- Holds the right lens of a wire eyeglass frame and carries the pieces joined to it.
- Datum: the lens's boxed centre. "Out" is toward the temple.
- Lens: 50 × 44 mm, 110° V bevel with a 0.3 mm flat tip, on a 130 mm sphere. Widest 5 mm above centre; side radii 15 mm above that line and 31 mm below; lowest point 0.8 mm out.
- The lens is 0.015 mm over size all round, which gives 60 N of hoop tension.
- Two lock halves with seats 2 mm wide hold the rim's ends, 24.1 mm out and 11.2 mm up. Their faces must meet before the ends do.
- Joined to it: a bridge 25 mm in and 8 mm up, a brow bar at the top, and a pad arm on the rear, 24 mm in and 4 mm down.
- Opens about 2.5 mm for the lens, without set.
- Sweat. 20,000 a year.

The rim has to act as a spring when the lens goes in and as a clamp afterwards, so it is hard-drawn 301 stainless wire. The section is 1.8 × 0.9 mm and fits the 2 mm seats. Opening it 2.5 mm bends it to about 2 × 190,000 × 2.5 × 0.55/(3π × 24²) = 96 MPa, and 60 N of hoop tension on about 1.2 mm² adds 50 MPa once it is shut.

The wire is wound in tangent arcs that follow the lens's outline and sphere, then grooved. The V is 0.5 mm deep and leaves 0.4 mm of steel behind it. At the edge of a 130 mm sphere the wire leans about 11°, so the groove is turned back by 11° to stand square to the lens's axis, as the bevel does. Its apex lies 0.6 mm behind the front edge.

The ends stop 0.3 mm apart, so the lock shuts first. The 0.25 mm corner radii take the sharpness off the edges.

The part in CadQuery (millimetres):

```python
"""Right rim."""

from math import atan2, cos, degrees, pi, radians, sin, tan
import cadquery as cq

LENS_W = 50
LENS_H = 44
LENS_WAIST, LENS_SHIFT = 5, 0.8  # widest above the middle, lowest outside it
LENS_SIDE_R = 15, 31  # above and below the waist
LENS_CURVE = 130
BEVEL, BEVEL_LAND = 110, 0.3  # the optician's standard V bevel, and the rim's groove for it
LENS_GRIP = 0.015  # the lens is so much over size all round: the rim screw draws the last tenth, until the lock is shut
RIM_DEPTH, RIM_T, RIM_EDGE = 1.8, 0.9, 0.25
GROOVE_DEPTH, GROOVE_AT = 0.5, 0.3  # the apex lies a third of the rim's depth behind its front
RIM_LEAN = 11  # the wire leans with the lens's curve; groove and bevel stand square to the lens's axis
SPLIT_AT = 0.35  # share of the upper outer arc
SPLIT_GAP = 0.3  # between the wire's ends, so that the lock's faces meet first


def oval(width, height, waist, side_radii, shift=0):
    """Eight tangent arcs, anticlockwise from the waist's right end, each as its start, middle and end."""
    arcs = []
    for across, up in ((1, 1), (-1, 1), (-1, -1), (1, -1)):
        pole, r = (0, side_radii[0]) if up > 0 else (shift, side_radii[1])
        a, b = width / 2 - across * pole, height / 2 - up * waist
        pole_r = ((a - r) ** 2 + b**2 - r**2) / (2 * (b - r))
        turn = atan2(abs(pole_r - b), abs(a - r))
        points = [(a - r + r * cos(t), r * sin(t)) for t in (0, turn / 2, turn)]
        points += [(pole_r * cos(t), b - pole_r + pole_r * sin(t)) for t in (turn / 2 + pi / 4, pi / 2)]
        points = [(pole + across * u, waist + up * v) for u, v in points][:: across * up]
        arcs += [points[:3], points[2:]]
    return arcs


def on_lens(x, y):
    """A point of the flat outline, laid on the lens's sphere so that arcs stay tangent arcs."""
    keep_width = 1 + (LENS_W / 4 / LENS_CURVE) ** 2
    ray = cq.Vector(2 * LENS_CURVE, keep_width * x, keep_width * y)
    return ray * (2 * LENS_CURVE / ray.Length) ** 2 + LENS_CENTRE * 2


def part_of(arc, start, end):
    """The piece of an arc between two shares of its length."""
    return cq.Edge.makeThreePointArc(*(arc.positionAt(t) for t in (start, (start + end) / 2, end)))


def rim_at(arc, share):
    """The rim's section: x out of the lens, y away from the eye, z along the wire."""
    point = arc.positionAt(share)
    return cq.Plane(origin=point, xDir=(point - LENS_CENTRE).normalized(), normal=arc.tangentAt(share))


LENS_CENTRE = cq.Vector(-LENS_CURVE, 0, 0)
BEVEL_SLOPE = tan(radians(90 - BEVEL / 2))
GROOVE = cq.Location((GROOVE_AT, GROOVE_DEPTH - RIM_T, 0), (0, 0, 1), -RIM_LEAN)
LAND = GROOVE * cq.Location((0, LENS_GRIP - BEVEL_LAND / 2 * BEVEL_SLOPE, 0))
RIM_OVER = -(cq.Location((0, 0, 0), (0, 0, 1), RIM_LEAN) * LAND).toTuple()[0][1]
EYE = [cq.Edge.makeThreePointArc(*(on_lens(x, y) for x, y in arc))
       for arc in oval(LENS_W + 2 * RIM_OVER, LENS_H + 2 * RIM_OVER, LENS_WAIST, [r + RIM_OVER for r in LENS_SIDE_R], LENS_SHIFT)]
SPLIT_HALF = SPLIT_GAP / 2 / EYE[0].Length()
RIM_PATH = [part_of(EYE[0], SPLIT_AT + SPLIT_HALF, 1), *EYE[1:], part_of(EYE[0], 0, SPLIT_AT - SPLIT_HALF)]


def wind(profile, arcs):
    """A profile carried round the eye, arc by arc."""
    ring = cq.Workplane()
    for arc in arcs:
        plane = rim_at(arc, 0)
        x, y, _ = plane.toLocalCoords(arc.arcCenter()).toTuple()
        piece = (
            cq.Workplane(plane)
            .placeSketch(profile)
            .revolve(degrees(arc.Length() / arc.radius()), (x, y), (x - y, y + x))
        )
        ring = ring.union(piece, clean=False)
    return ring


def make_left_rim():
    # the groove is milled after winding, where a rim winder takes wire that is rolled with it
    section = (
        cq.Sketch()
        .push([(0, -RIM_T / 2)])
        .rect(RIM_DEPTH, RIM_T)
        .reset()
        .vertices()
        .fillet(RIM_EDGE)
        .reset()
        .push([GROOVE])
        .polygon(
            [(0, 0), (-RIM_DEPTH, -RIM_DEPTH * BEVEL_SLOPE), (RIM_DEPTH, -RIM_DEPTH * BEVEL_SLOPE), (0, 0)],
            mode="s",
        )
        .reset()
    )
    return wind(section, RIM_PATH)


result = make_left_rim().mirror("XZ")
```
